Cords plug into the boards of a school robot through this socket. The job is the body and the places of its solder pins; the contact springs inside are a separate job.

- Plug: 4P4C, 7.65 mm wide and 6.6 mm high, entering 10.5 mm, parallel to the board.
- Its latch is on top, 0.6 mm thick. The catching part is 5 mm wide, starts 1.25 mm inside the mouth and springs to between 2.0 and 2.6 mm above the plug. A tail 2.6 mm wide comes out for the thumb.
- Board: 1.6 mm thick. Measured back from the mouth, two 2.3 mm peg holes lie at 6.85 mm, 7.62 apart. Four 0.9 mm pin holes lie alternately at 9.15 and 11.69 mm, 1.27 apart sideways, starting with 9.15 on the right, seen into the mouth.
- Neighbouring sockets stand at 11.6 mm pitch.
- Pupils pull and push with 20 N. The body must stand soldering from below.
- A paper-thin label goes on top.
- Quantity: 30,000 a year.

The 11.6 mm pitch sets the width: 11 mm leaves 0.6 mm between neighbours and 1.6 mm side walls round the plug. The body is 12.5 mm long, which puts 2 mm of wall behind the plug, and 14 mm high with a flat top for the label. Moulded PBT with 30% glass is stiff and stands the soldering.

The plug has 0.1 mm play all round. Above it, the mouth is 5.3 mm wide only up to 1.9 mm, then narrows to 2.9 mm. Behind a lip 1.2 mm thick, the full width opens upward. The latch passes when pressed, springs up behind the lip and catches by about 1 mm on each side, while its tail stays free in the narrow slot. A 20 N pull bears there on 2 x 1.05 x 0.6 = 1.3 mm2, about 16 MPa.

A core from the mouth can't form the pocket behind the lip, which is 1.2 mm wider on each side than the slot in front of it. So a window goes right through the rear wall, 5.3 mm wide and from 10.9 to 13.2 mm above the board, and a core from behind forms the pocket. Recesses 0.5 mm deep would stop 1.5 mm short of it. The window starts 0.6 mm lower than the lip, so that along the 9.3 mm of the pocket the two cores meet on a slope of 3.7 degrees and don't rub as they part.

Two 2.2 mm pegs share the plug's force with the four 0.5 mm pins. All reach 0.9 mm beyond the board.

The model, in FreeCAD:

```python
"""Socket. Its origin is on the board's top, under the middle of the body; the mouth is at x = -6.25."""

import FreeCAD as App
import Part
from FreeCAD import Vector

PCB_T = 1.6
JACK_L, JACK_W, JACK_H = 12.5, 11, 14  # the compact side-entry kind
JACK_PEG_X = 0.6
PLUG_W = 7.65
PLUG_H = 6.6
PLUG_IN = 10.5
PLUG_PLAY = 0.1
PLUG_Z = 6.3
LATCH_W = 5
LATCH_NECK = 2.6
LATCH_RISE = 2.6
LATCH_LIP = 1.2
LATCH_BARB = 0.7
WINDOW_H = 2.3  # from the pocket's roof to 0.6 below the lip, so that the mould's cores meet on a slope
JACK_PINS = (0.5, 0.9, [(JACK_PEG_X + 2.3 + i % 2 * 2.54, (i - 1.5) * 1.27) for i in range(4)])
JACK_PEGS = (2.2, 2.3, [(JACK_PEG_X, s * 3.81) for s in (-1, 1)])
LEAD_L = PCB_T + 0.9


def leads(*sets):
    """Pins that go down from z = 0 through the board."""
    return [
        Part.makeCylinder(d / 2, LEAD_L, Vector(x, y, -LEAD_L))
        for d, _, points in sets
        for x, y in points
    ]


def centred_box(length, width, height, x, z):
    """A box from x and z upwards, with its width centred on y = 0."""
    return Part.makeBox(length, width, height, Vector(x, -width / 2, z))


def plug_room():
    """What a 4P4C socket leaves free, from its mouth at x = 0; the latch is on top."""
    top = PLUG_H / 2
    room = centred_box(PLUG_IN, PLUG_W + 2 * PLUG_PLAY, PLUG_H + 2 * PLUG_PLAY, 0, -top - PLUG_PLAY)
    return room.multiFuse([
        centred_box(PLUG_IN, LATCH_NECK + 0.3, LATCH_RISE + 1, 0, top),
        centred_box(PLUG_IN, LATCH_W + 0.3, LATCH_RISE - LATCH_BARB, 0, top),
        centred_box(PLUG_IN - LATCH_LIP, LATCH_W + 0.3, LATCH_RISE + 1, LATCH_LIP, top),
    ]).removeSplitter()


JACK_MOUTH = Vector(-JACK_L / 2, 0, PLUG_Z)

jack = centred_box(JACK_L, JACK_W, JACK_H, -JACK_L / 2, 0)
jack = jack.cut(plug_room().translated(JACK_MOUTH))
roof = PLUG_Z + PLUG_H / 2 + LATCH_RISE + 1
window = centred_box(JACK_L, LATCH_W + 0.3, WINDOW_H, 0, roof - WINDOW_H)
jack = jack.cut(window)  # window through the rear wall, for the core that forms the pocket
jack = jack.multiFuse(leads(JACK_PINS, JACK_PEGS)).removeSplitter()

result = jack
Part.show(result)
```
